Requirements for the lid in the middle of a robot's glowing ear. It hides a light board and comes off when the board is changed. Depths are from the outer face of the ring that it closes.

- Ring's opening: Ø58.3 down to 2 mm, Ø55.4 from 2 to 9 mm, where the collar that forms it, Ø59 outside, ends. Behind that the ring is open to Ø80.
- Light board: Ø50, with its front at a depth of 11.4 mm. Two screw heads, 22 mm apart, rise 2.4 mm from it.
- Must go on by hand without tools, stay on when the robot shakes or is patted, and come off with a suction cup, leaving no visible slot or screw.
- White like the head, and pleasant to the touch.
- Two on each robot, 240 a year.

With no slot or screw allowed, the lid has to snap in, and the edge at 9 mm depth is there to catch on.

Three tabs, each 24° long and 1.2 mm thick, reach down from the underside. They fit the 55.4 mm bore with 0.1 mm to spare. Near the end each has a barb that stands 0.4 mm beyond the bore's wall. Its upper face slopes at 45°, so a steady pull bends the tabs in and frees it. The lower side is tapered to lead in. Over 7.5 mm of length that bend strains the nylon by about 1.3%, which PA12 stands repeatedly.

The suction cup sets the tabs' thickness. At 1700 MPa each takes 8 N to bend in by 0.4 mm, which with friction of 0.3 on the 45° slope makes a pull of about 45 N for the three; a 50 mm cup at half a vacuum holds about 100 N. Tabs 1.8 mm thick would take 26 N each, a pull of about 145 N, and the cup would let go first. Against shaking, 45 N is still some 570 times the weight of the lid, which is about 8 g.

The tabs end 11.2 mm deep and outside a radius of 26.4 mm, so they clear the board's edge.

The lid itself is Ø58, 2 mm thick at the rim, where it lies flush in its recess, and domed to 4 mm in the middle. It is sintered, then painted with the head.

CAD program (build123d, mm):

```python
"""Ear cap. z runs outward from the ear's floor; the ring's outer face, where depths start, is at z = 16."""

from build123d import *

EAR_CAP_D = 58
EAR_FLOOR = 98
EAR_TOP = 114
EAR_BORE, EAR_CATCH_Z, EAR_TABS, EAR_TAB = 55.4, 7, (30, 150, 270), (1.2, 24, 0.5)  # thickness, arc and barb; the tabs are thin enough for a suction cup to draw the cap off its LED board


def turned(profile):
    """The half section of a round piece, from (radius, z) corners."""
    return Face(Wire.make_polygon([(r, 0, z) for r, z in profile]))


r, h, tab, (t, arc, barb) = EAR_CAP_D / 2, EAR_TOP - EAR_FLOOR, EAR_BORE / 2 - 0.1, EAR_TAB
with BuildPart() as cap:
    with BuildSketch(Plane.XZ):
        with BuildLine():
            Polyline((0, h + 2), (0, h - 2), (r, h - 2), (r, h))
            TangentArc((0, h + 2), (r, h), tangent=(1, 0))
        make_face()
    revolve(axis=Axis.Z)
    section = turned([(tab - t, h - 2), (tab, h - 2), (tab, EAR_CATCH_Z), (tab + barb, EAR_CATCH_Z - barb), (tab - 0.2, EAR_CATCH_Z - 2.2), (tab - t, EAR_CATCH_Z - 2.2)])
    for angle in EAR_TABS:
        revolve(Rot(0, 0, angle - arc / 2) * section, Axis.Z, arc)

result = cap.part
```
